The boat's solar roof needs tying down at its aft edge, at two places. This is the tie.

Take as datum the centre of an M8 bolt that stands upright in a 40 mm wide aluminium rail, on the rail's top face. The rail runs on 42 ahead of the bolt. The roof's aft face is the side of a 25 mm square tube. It is 46.5 ahead of the datum at a height of 16, and leans forward 2.5° towards the top. An M6 bolt passes square through that face at the same height, with its head on your side.

Wind lifts or presses with up to 150 N at each tie. Both bolts are worked with ordinary keys. Sun, rain, four a year.

A bent strip does this job without tooling. I use 3 mm 5052-H32, which bends without cracking, 36 wide so that it stays within the 40 mm rail.

The foot lies on the rail, from 16 behind the M8 bolt to the roof's face. The upright rises to 28 and is bent 2.5° short of square, so it lies flat on the leaning tube.

Under lift the foot bends at the washer's edge: 150 N × 37 mm = 5.6 N m on 54 mm³, about 100 MPa against some 190 yield.

The holes are 9 for the M8 and 6.6 for the M6. They are drilled after bending, since the M6 hole lies close to the bend and must meet the roof's bolt. At 16 up, a key reaches the M6 over the head of the M8. The bracket is tumbled and powder-coated.

The model, in OpenSCAD:

```openscad
// Rear bracket.

$fn = 96;
eps = 0.01;

// clearance holes
CLEAR_6 = 6.6;
CLEAR_8 = 9;

DECK_Z = 570;
BEAM_X = 1513;
TUBE = 40;
BEAM_TOP = DECK_Z + TUBE;
RAIL_TOP = BEAM_TOP + TUBE;
PLATE_T = 3;
CARRIER_X = 1560;
CARRIER_Z = 678.5;
CARRIER_SLOPE = 2.5;
SPAR = 25;
BRACKET_W = 36;
BRACKET_H = 28;
BRACKET_EDGE = 16;

// from the foot's bolt to the carrier's face, height of the carrier's bolt, lean of that face
reach = CARRIER_X - SPAR / 2 * sin(CARRIER_SLOPE) - BEAM_X;
height = CARRIER_Z - SPAR / 2 * cos(CARRIER_SLOPE) - RAIL_TOP;
lean = CARRIER_SLOPE;

// the upright's middle line at height z
function x(z) = reach + (z - height) * tan(lean) - PLATE_T / 2 / cos(lean);

function polar(r, angle) = r * [cos(angle), sin(angle)];

function arc(centre, r, from, to, steps = $fn / 4) =
    [for (i = [0:steps]) centre + polar(r, from + (to - from) * i / steps)];

// A drilled hole, from its mouth along +z.
module drill(d, depth) {
    translate([0, 0, -eps])
        cylinder(d = d, h = depth + eps);
}

// A strip bent to an inside radius of one thickness.
module folded(thickness, width) {
    bend = [x(2 * thickness) - 1.5 * thickness / cos(lean), 2 * thickness];
    top = [x(BRACKET_H), BRACKET_H];

    rotate([90, 0, 0])
        linear_extrude(width, center = true)
            polygon(concat(
                [[-BRACKET_EDGE, 0]],
                arc(bend, 2 * thickness, -90, -lean),
                [top + polar(thickness / 2, -lean), top - polar(thickness / 2, -lean)],
                arc(bend, thickness, -lean, -90),
                [[-BRACKET_EDGE, thickness]]
            ));
}

difference() {
    folded(PLATE_T, BRACKET_W);

    // foot's bolt
    translate([0, 0, PLATE_T])
        rotate([180, 0, 0])
            drill(CLEAR_8, PLATE_T + 1);

    // carrier's bolt, square to the leaning face
    translate([reach, 0, height])
        rotate([0, lean - 90, 0])
            drill(CLEAR_6, PLATE_T + 1);
}
```
